A small gear motor must drive a bevel wheel at right angles, 2.125 times slower than itself, in each of the five drives of a hand exoskeleton, so 25,000 gears a year are needed. The wheel has 34 teeth of module 0.5, 20°, with a profile shift of −0.3. Measured from the point where the axes cross, the motor's face lies at 14.4 mm; its 3 mm shaft, 2.5 mm over a flat that starts at 13.4 mm, ends at 4.4 mm and has 0.06 mm of play in the motor's own bearing. A bronze bush with a 4 mm bore fills 10.4 to 14.4 mm, behind a 6 mm opening in the case, and a 4 mm boss on the motor enters it by 0.8 mm. The torque reaches 0.1 N m at 60 rpm, in grease.

The shaft is loose in its motor, so the gear brings its own bearing. Behind the 16 teeth a 5.4 mm hub passes the case opening and steps down to a ground journal of 3.98 mm. With 0.02 mm of play in the bush, against 0.06 mm in the motor, the journal takes the tooth force first: 0.1 N m / 3.5 mm = 29 N.

The gear ends 13.4 mm from the crossing point, where the shaft's flat begins. That step takes the thrust, and 0.2 mm stays free to the motor's boss.

The D-shaped bore is 0.05 mm clear all round, for a slip fit with retaining compound; the flat drives. It leaves the journal a wall of only 0.44 mm, so the gear is hardened 42CrMo4. Metal injection moulding forms teeth and D bore together, which pays at 25,000 a year; only the journal is ground. A profile shift of +0.3 matches the wheel's −0.3.

CAD program (CadQuery, mm):

```python
"""Bevel pinion. Apex at the origin, the motor toward -z."""

import math
import cadquery as cq

MODULE, PRESSURE, SHIFT, BACKLASH = 0.5, 20, 0.3, 0.08
WHEEL_TEETH, PINION_TEETH, BEVEL_TEETH, BEVEL_PINION_TEETH = 40, 12, 34, 16
CENTRES = MODULE * (WHEEL_TEETH + PINION_TEETH) / 2
BEVEL_FACE = 2.2
PINION_HUB_D, JOURNAL_PLAY = 5.4, 0.02  # the bevel pinion's ground journal has less play than the motor's shaft, and so takes the tooth force
BUSH_L = 4
MOTOR_X = 27.4
SHAFT_D = 3
SHAFT_FLAT = 2.5
MOTOR_BOSS_D = 4
FLAT_FROM = 1  # the end of the flat, from the motor's face: the bevel pinion is pushed home against it
JOURNAL_D = MOTOR_BOSS_D - JOURNAL_PLAY
JOURNAL_Z = (CENTRES - MOTOR_X + BUSH_L + 0.2, CENTRES - MOTOR_X + FLAT_FROM)  # from the apex of the bevel gears


def polar(r, degrees):
    return (r * math.cos(math.radians(degrees)), r * math.sin(math.radians(degrees)))


def pin(d, z0, z1):
    return cq.Workplane("XY", origin=(0, 0, z0)).circle(d / 2).extrude(z1 - z0)


def flank(teeth, shift):
    """Radius and half tooth angle at the root, and at three points of the involute."""
    pitch, alpha = MODULE * teeth / 2, math.radians(PRESSURE)
    base, root, tip = pitch * math.cos(alpha), pitch - MODULE * (1.25 - shift), pitch + MODULE * (1 + shift)
    half = (MODULE * (math.pi / 2 + 2 * shift * math.tan(alpha)) - BACKLASH / 2) / (2 * pitch) + math.tan(alpha) - alpha
    start = max(base, root + 0.1)
    points = [(r, math.degrees(half - math.tan(a := math.acos(base / r)) + a)) for r in (start, (start + tip) / 2, tip)]
    return [(root, points[0][1] + math.degrees(0.04 / root)), *points]


def toothed(teeth, side, z):
    """The outline of a gear from one flank, at height z; a tooth stands on +x."""
    outline, step = cq.Workplane("XY", origin=(0, 0, z)), 360 / teeth
    for k in range(teeth):
        up, down = ([polar(r, k * step + s * a) for r, a in side] for s in (-1, 1))
        outline = outline.lineTo(*up[0]) if k else outline.moveTo(*up[0])
        outline = (
            outline.lineTo(*up[1])
            .threePointArc(up[2], up[3])
            .lineTo(*down[3])
            .threePointArc(down[2], down[1])
            .lineTo(*down[0])
        )
    return outline.close().val()


def bevel_teeth(teeth, mate, shift):
    """Straight bevel teeth with the apex at the origin and the gear at -z; the flank is that of the back cone's spur gear."""
    cone, distance = math.atan2(teeth, mate), MODULE * math.hypot(teeth, mate) / 2
    virtual = teeth / math.cos(cone)
    side = [(cone + math.atan((r - MODULE * virtual / 2) / distance), a / math.cos(cone)) for r, a in flank(virtual, shift)]
    outer, inner = distance / math.cos(cone), (distance - BEVEL_FACE) / math.cos(cone)  # where back and front cone meet the axis
    wide = 1.4 * distance
    heights = (0.7 * (distance - BEVEL_FACE) * math.cos(cone), 1.3 * distance * math.cos(cone))
    outlines = [toothed(teeth, [(h * math.tan(angle), a) for angle, a in side], -h) for h in heights]
    blank = (
        cq.Workplane("XZ")
        .polyline([(0, -outer), (wide, wide * math.tan(cone) - outer), (wide, wide * math.tan(cone) - inner), (0, -inner)])
        .close()
        .revolve(360, (0, 0, 0), (0, 1, 0))
    )
    return cq.Workplane(obj=cq.Solid.makeLoft(outlines, True)).intersect(blank)


# a slip fit with retaining compound: the flat drives, and its end takes the thrust
bore = (
    cq.Workplane("XY")
    .circle(SHAFT_D / 2 + 0.05)
    .extrude(-20)
    .cut(
        cq.Workplane("XY")
        .box(SHAFT_D, SHAFT_D, 22, centered=(True, False, False))
        .translate((0, SHAFT_FLAT - SHAFT_D / 2 + 0.05, -21))
    )
)

pinion = (
    bevel_teeth(BEVEL_PINION_TEETH, BEVEL_TEETH, SHIFT)
    .rotate((0, 0, 0), (0, 0, 1), 180 / BEVEL_PINION_TEETH)
    .union(pin(PINION_HUB_D, -MODULE * BEVEL_TEETH / 2 - 0.2, JOURNAL_Z[0]))
    .union(pin(JOURNAL_D, *JOURNAL_Z))
    .cut(bore)
)

result = pinion
```
